Needed: 40 a year of the fixed housing round the slewing spindle of a lifting arm. Take heights from the column's joint face, up positive.
- Two taper roller bearings, 100 mm outside and 22.75 wide, back to back. The spindle puts the backs of their cups at -12 and +118.
- A shaft seal, 100 mm outside and 10 wide, above the upper bearing.
- The column's flange has a 112 mm bore for centring. A loose flange, 18 mm thick with a 112.2 mm bore, sits on the housing from 0 to +18. Six gussets on it meet the housing 63.5 mm from the axis.
- A brake wheel with a 112 mm bore, 28 wide, slides on from above and rests with its underside at +112.
- A turning plate passes at +168.
- Moment 2,330 Nm, slow turning. Dusty; the bearings must take grease from outside through an M6 nipple at +81.

Over cups 130 mm apart, 2,330 Nm puts at most 18 kN on each bearing. The housing is turned from hollow bar in S355, which is strong and still welds to the flange.

Outside there are three steps. The lower one, 111.8 mm, enters the column and carries the loose flange against a shoulder at +18. The middle is 127 mm, where the gussets meet it. The top is 111.96 mm, a sliding fit for the brake wheel, which rests on the shoulder at +112.

Inside, both ends are bored to 99.96 mm, so the cups are 0.04 mm tight. The upper bore runs on to +156 and takes the seal too. Between them an 88 mm bore leaves 6 mm shoulders behind the cups. The walls round the cups are about 6 mm, and 19.5 mm in the middle. The cup seats are bored after the flange is welded on, since the weld would pull them out of round. A cross hole for the nipple leads grease between the bearings.

The model, in CadQuery:

```python
"""Slew housing. Heights here are from the floor; the column's joint face, the brief's zero, is at 764."""

import math
import cadquery as cq

EDGE = 0.6  # lead-in on turned edges
SLIP = 0.04  # play of a pilot or a pin in its bore
CUP_FIT = 0.04
FLANGE_PLAY = 0.2
COLUMN_D = 127
FLANGE_T = 18
FLANGE_Z = 764
AIR_TURN = 81
SLEW_BEARING = (55, 100, 22.75, 18, 10, 20)  # 30211
SLEW_PILOT, SLEW_BOTTOM, SLEW_TOP, SLEW_BORE = 112, 726, 920, 88
SLEW_CUPS = (752, 882)  # backs of the two cups
GREASE_Z = 845
SLEW_WHEEL = (160, SLEW_PILOT, 28, 20, 16)  # outside, bore, width, groove's width and depth
SLEW_WHEEL_Z = 890


def polar(r, angle):
    return r * math.cos(math.radians(angle)), r * math.sin(math.radians(angle))


def steps(*rows):
    """Corners of a stepped outline from rows of (diameter, from, to)."""
    return [(d / 2, z) for d, *ends in rows for z in ends]


seat, shoulder, wheel = SLEW_BEARING[1] - CUP_FIT, FLANGE_Z + FLANGE_T, SLEW_WHEEL_Z - SLEW_WHEEL[2] / 2
outline = steps(
    (SLEW_PILOT - FLANGE_PLAY, SLEW_BOTTOM, shoulder),
    (COLUMN_D, shoulder, wheel),
    (SLEW_PILOT - SLIP, wheel, SLEW_TOP),
    (seat, SLEW_TOP, SLEW_CUPS[1]),
    (SLEW_BORE, SLEW_CUPS[1], SLEW_CUPS[0]),
    (seat, SLEW_CUPS[0], SLEW_BOTTOM),
)
part = (
    cq.Workplane("XZ")
    .polyline(outline)
    .close()
    .revolve(360, (0, 0, 0), (0, 1, 0))
    .faces("<Z or >Z")
    .edges()
    .chamfer(EDGE)
    .edges("%CIRCLE")
    .filter(lambda e: any(abs(e.radius() - d / 2) < 1e-4 for d in (COLUMN_D, SLEW_BORE)))
    .chamfer(EDGE)
)

# grease nipple
nipple = cq.Plane(
    origin=(*polar(COLUMN_D / 2, AIR_TURN), GREASE_Z),
    xDir=(0, 0, 1),
    normal=(*polar(1, AIR_TURN), 0),
)
part = part.cut(cq.Workplane(nipple).circle(6 / 2).extrude(-(COLUMN_D / 2 - SLEW_BORE / 2 + 1)))

result = part
```
